This grip covers the front handle of a hand riveter, where the fingers pull with up to 400 N. It also carries two accessories. Datum: the steel handle's lower end, at its front face.

- **Handle:** a 2 mm steel channel, 19 mm wide and 14 mm deep, open to the rear, front corners 4 mm in radius, straight for 98 mm. Its rear edges have three saw-tooth notches, 0.9 mm deep, 4, 9 and 14 mm up.
- **Spanner:** flat steel, 2 mm thick, shank 12.5 mm wide, with a 20 mm ring centred 58 mm above its foot, whose corners are 4 mm in radius. It must stow upright behind the handle and stay put.
- **Latch:** a 1.8 mm wire loop, 11.2 mm wide inside near its ends. These enter from both sides on an axis 27.5 mm behind and 6 mm above the datum. It must stay where it is turned.
- **Room:** 35 mm behind the front face.

Oily hands, damp. 100,000 a year.

Everything here is held by stretch, so the grip is one soft moulding in TPE. The room for the handle is 0.3 mm tight on each face, and the soft wall sinks into the notches, so no glue is needed. Side walls are about 1.8 mm, the end 2.5 mm.

The fingers pull on three rounded swells, each 20 mm long, with hollows nearly 2 mm deep between them. Above them a blunt guard stands about 8 mm proud, so oily fingers can't slide up.

The spanner drops 22 mm deep into a slot 1.9 mm thick, 0.1 mm tight on the blade, and stands on two ledges. The slot opens upwards like the handle's room, so one core forms both and leaves through the mouth. The sides have 1.5 degrees of draft from a parting on the middle plane.

The latch turns in a lug 8 mm wide, which fits between its arms. Two pins mould the 1.55 mm hole; on 1.8 mm wire that gives the friction to hold it at any angle.

The part in FreeCAD (millimetres):

```python
"""Fixed grip. z = 0 is its lower end, 2.5 mm below the steel handle's end; y = 0 is the handle's front face, and y runs to the rear."""

import math

import FreeCAD as App
import Part
from FreeCAD import Vector

CORNER = 4
HANDLE_W = 19
HANDLE_D = 14
GRIP_END_WALL = 2.5  # the grip is pushed home on the handle's end
SQUEEZE, DRAFT, GRIP_EDGE, MOUTH_EDGE = 0.3, 1.5, 2, 0.8
GRIP_W, GRIP_BACK, GRIP_TOP = 22, 15.5, (106, 101.5)
TROUGH, CREST, SCALLOPS = -1.5, -3.5, (9, 29, 49, 69, 87)
GUARD_Y = -10
WRENCH_GRIP, LATCH_GRIP = 0.1, 0.25
POCKET_W, POCKET_BACK, POCKET_TOP = 17, 24, 53.5
LUG_W, LUG_R, LUG_AT = 8, 3.5, (27.5, 8.5)
LATCH_WIRE = 1.8
WRENCH_T = 2
WRENCH_W = 12.5
WRENCH_Y, WRENCH_Z, WRENCH_L = 19.5, 89, 58


def rounded(before, corner, after, radius):
    """The arc (start, middle, end) that rounds a corner between two straight lines."""
    to_before = (before - corner).normalize()
    to_after = (after - corner).normalize()
    half_angle = to_before.getAngle(to_after) / 2
    setback = radius / math.tan(half_angle)
    depth = radius / math.sin(half_angle) - radius
    return (
        corner + to_before * setback,
        corner + (to_before + to_after).normalize() * depth,
        corner + to_after * setback,
    )


def joined(pieces):
    """A closed wire of points (point,) and arcs (start, middle, end), with straight lines across the gaps."""
    edges = []
    for last, piece in zip(pieces[-1:] + pieces[:-1], pieces):
        if (piece[0] - last[-1]).Length > 1e-6:
            edges.append(Part.LineSegment(last[-1], piece[0]).toShape())
        if len(piece) == 3:
            edges.append(Part.Arc(*piece).toShape())
    return Part.Wire(edges)


def outline(corners):
    """A wire through corners (y, z), or (y, z, radius) where they are rounded."""
    points = [Vector(0, c[0], c[1]) for c in corners]
    pieces = []
    for i, corner in enumerate(corners):
        if len(corner) == 3:
            pieces.append(rounded(points[i - 1], points[i], points[(i + 1) % len(points)], corner[2]))
        else:
            pieces.append((points[i],))
    return joined(pieces)


def drafted(parting, width, edge):
    """A side outline in y and z, drawn out to both sides of the parting, with round edges."""
    inset = width / 2 * math.tan(math.radians(DRAFT))
    flank = parting.makeOffset2D(-inset, 2).translated(Vector(width / 2, 0, 0))
    half = Part.makeLoft([parting, flank], True)
    side = max(half.Faces, key=lambda f: f.CenterOfMass.x)
    half = half.makeFillet(edge, side.Edges)
    return half.fuse(half.mirror(Vector(0, 0, 0), Vector(1, 0, 0)))


def stop(width, length, height):
    """The blunt pyramid that stops the fingers; its foot flares into the grip."""
    sections = []
    for z, w, l, radius in ((0, width, length, 3.5), (0.25 * height, 0.75 * width, 0.7 * length, 3.2), (height, 5, 5, 2.4)):
        points = [Vector(x * w / 2, y * l / 2, z) for x, y in ((-1, -1), (1, -1), (1, 1), (-1, 1))]
        sections.append(joined([rounded(points[i - 1], points[i], points[(i + 1) % 4], radius) for i in range(4)]))
    pyramid = Part.makeLoft(sections, True, False, False, 8)
    end = max(pyramid.Faces, key=lambda f: f.CenterOfMass.z)
    return pyramid.makeFillet(2, end.Edges)


def fixed_grip_side():
    """A bead at the end, three finger scallops, the guard's land and the swell at the mouth."""
    top, swell = GRIP_TOP[0] + 5, SCALLOPS[-1] + 12
    rise = swell - SCALLOPS[4]
    swell_r = ((TROUGH - CREST) ** 2 + rise**2) / (2 * (TROUGH - CREST))
    half_angle = math.asin(rise / swell_r) / 2
    swell_mid = Vector(0, CREST + swell_r * (1 - math.cos(half_angle)), swell - swell_r * math.sin(half_angle))
    swell_centre = Vector(0, CREST + swell_r, swell)

    # centre and radius of the bead and of each scallop
    bead_r = (2**2 + SCALLOPS[0] ** 2) / (2 * SCALLOPS[0])
    bumps = [(Vector(0, TROUGH + 2, bead_r), bead_r)]
    for low, high in zip(SCALLOPS[:3], SCALLOPS[1:]):
        r = ((TROUGH - CREST) ** 2 + ((high - low) / 2) ** 2) / (2 * (TROUGH - CREST))
        bumps.append((Vector(0, CREST + r, (low + high) / 2), r))

    hollow_r = 2

    def hollow(centre, low, high):
        """The arc around centre, from the side that faces low to the side that faces high."""
        to_low = (low - centre).normalize()
        to_high = (high - centre).normalize()
        return tuple(centre + d * hollow_r for d in (to_low, (to_low + to_high).normalize(), to_high))

    # the hollows between the bumps
    hollows = []
    for (low, low_r), (high, high_r) in zip(bumps, bumps[1:]):
        apart = (high - low).Length
        up = (high - low).normalize()
        along = ((low_r + hollow_r) ** 2 - (high_r + hollow_r) ** 2 + apart**2) / (2 * apart)
        out = math.sqrt((low_r + hollow_r) ** 2 - along**2)
        centre = low + up * along + Vector(0, -up.z, up.y) * out
        hollows.append(hollow(centre, low, high))

    # the hollows at both ends of the guard's land
    rear = Vector(0, 1, 0)
    y = TROUGH - hollow_r
    finger, finger_r = bumps[-1]
    centre = Vector(0, y, finger.z + math.sqrt((finger_r + hollow_r) ** 2 - (finger.y - y) ** 2))
    hollows.append(hollow(centre, finger, centre + rear))
    centre = Vector(0, y, swell - math.sqrt((swell_r + hollow_r) ** 2 - (swell_centre.y - y) ** 2))
    land_end = hollow(centre, centre + rear, swell_centre)

    back_top, heel, start = Vector(0, GRIP_BACK, top), Vector(0, GRIP_BACK, 0), Vector(0, TROUGH + 2, 0)
    pieces = [(back_top,), rounded(back_top, heel, start, 3)]
    for (centre, r), valley in zip(bumps, hollows):
        pieces += [(start, centre - Vector(0, r, 0), valley[0]), valley]
        start = valley[-1]
    pieces += [land_end, (land_end[-1], swell_mid, Vector(0, CREST, swell)), (Vector(0, CREST, top),)]
    return joined(pieces)


def fixed_grip_outside():
    slope = math.degrees(math.atan2(GRIP_TOP[0] - GRIP_TOP[1], GRIP_BACK - CREST))
    mouth = (
        Part.makeBox(100, 100, 50, Vector(-50, -50, 0))
        .rotated(Vector(0, 0, 0), Vector(1, 0, 0), -slope)
        .translated(Vector(0, CREST, GRIP_TOP[0]))
    )
    pocket = [(GRIP_BACK - 4, 0.2), (POCKET_BACK, 0.2, 2.5), (POCKET_BACK, POCKET_TOP - 4, 2.5), (WRENCH_Y, POCKET_TOP, 2.5), (GRIP_BACK - 4, POCKET_TOP)]
    lug = [(POCKET_BACK - 2, LUG_AT[1] - LUG_R - 2), (LUG_AT[0] + LUG_R, LUG_AT[1] - LUG_R, 3), (LUG_AT[0] + LUG_R, LUG_AT[1] + LUG_R, 3), (POCKET_BACK - 2, LUG_AT[1] + LUG_R + 2)]
    guard = (
        stop(GRIP_W - GRIP_EDGE - 0.5, SCALLOPS[4] - SCALLOPS[3] + 3, TROUGH - GUARD_Y)
        .rotated(Vector(0, 0, 0), Vector(1, 0, 0), 90)
        .translated(Vector(0, TROUGH + 0.3, (SCALLOPS[3] + SCALLOPS[4]) / 2))
    )
    grip = drafted(fixed_grip_side(), GRIP_W, GRIP_EDGE).cut(mouth)
    mouth_face = max(grip.Faces, key=lambda f: f.CenterOfMass.z)
    return (
        grip.makeFillet(MOUTH_EDGE, mouth_face.Edges)
        .fuse(drafted(outline(pocket), POCKET_W, 1.5))
        .fuse(drafted(outline(lug), LUG_W, 0.6))
        .fuse(guard)
    )


def fixed_grip_core():
    """The room for the handle, and the wrench's pocket."""
    # a little tighter than the channel
    width = HANDLE_W - 2 * SQUEEZE
    handle = Part.makeBox(
        width, HANDLE_D - 2 * SQUEEZE, GRIP_TOP[0] + 20, Vector(-width / 2, SQUEEZE, GRIP_END_WALL)
    )
    front_edges = [e for e in handle.Edges if all(abs(v.Y - SQUEEZE) < 0.01 for v in e.Vertexes)]
    handle = handle.makeFillet(CORNER, [e for e in front_edges if e.BoundBox.ZLength > 1])

    width = WRENCH_W + 0.3
    wrench = Part.makeBox(
        width,
        WRENCH_T - WRENCH_GRIP,
        GRIP_TOP[0],
        Vector(-width / 2, WRENCH_Y + WRENCH_GRIP / 2, WRENCH_Z - WRENCH_L),
    )
    # cored out in front of the wrench
    width = WRENCH_W - 4
    front = Part.makeBox(
        width,
        WRENCH_Y + WRENCH_T - GRIP_BACK - WRENCH_GRIP,
        GRIP_TOP[0] + 20,
        Vector(-width / 2, GRIP_BACK + WRENCH_GRIP / 2, GRIP_END_WALL),
    )
    return handle.fuse(wrench).fuse(front).removeSplitter()


def latch_hole():
    """A little tight on the wire, so that the latch stays where it is put."""
    return Part.makeCylinder(
        (LATCH_WIRE - LATCH_GRIP) / 2, GRIP_W, Vector(-GRIP_W / 2, *LUG_AT), Vector(1, 0, 0)
    )


result = fixed_grip_outside().cut(fixed_grip_core()).cut(latch_hole())
Part.show(result)
```
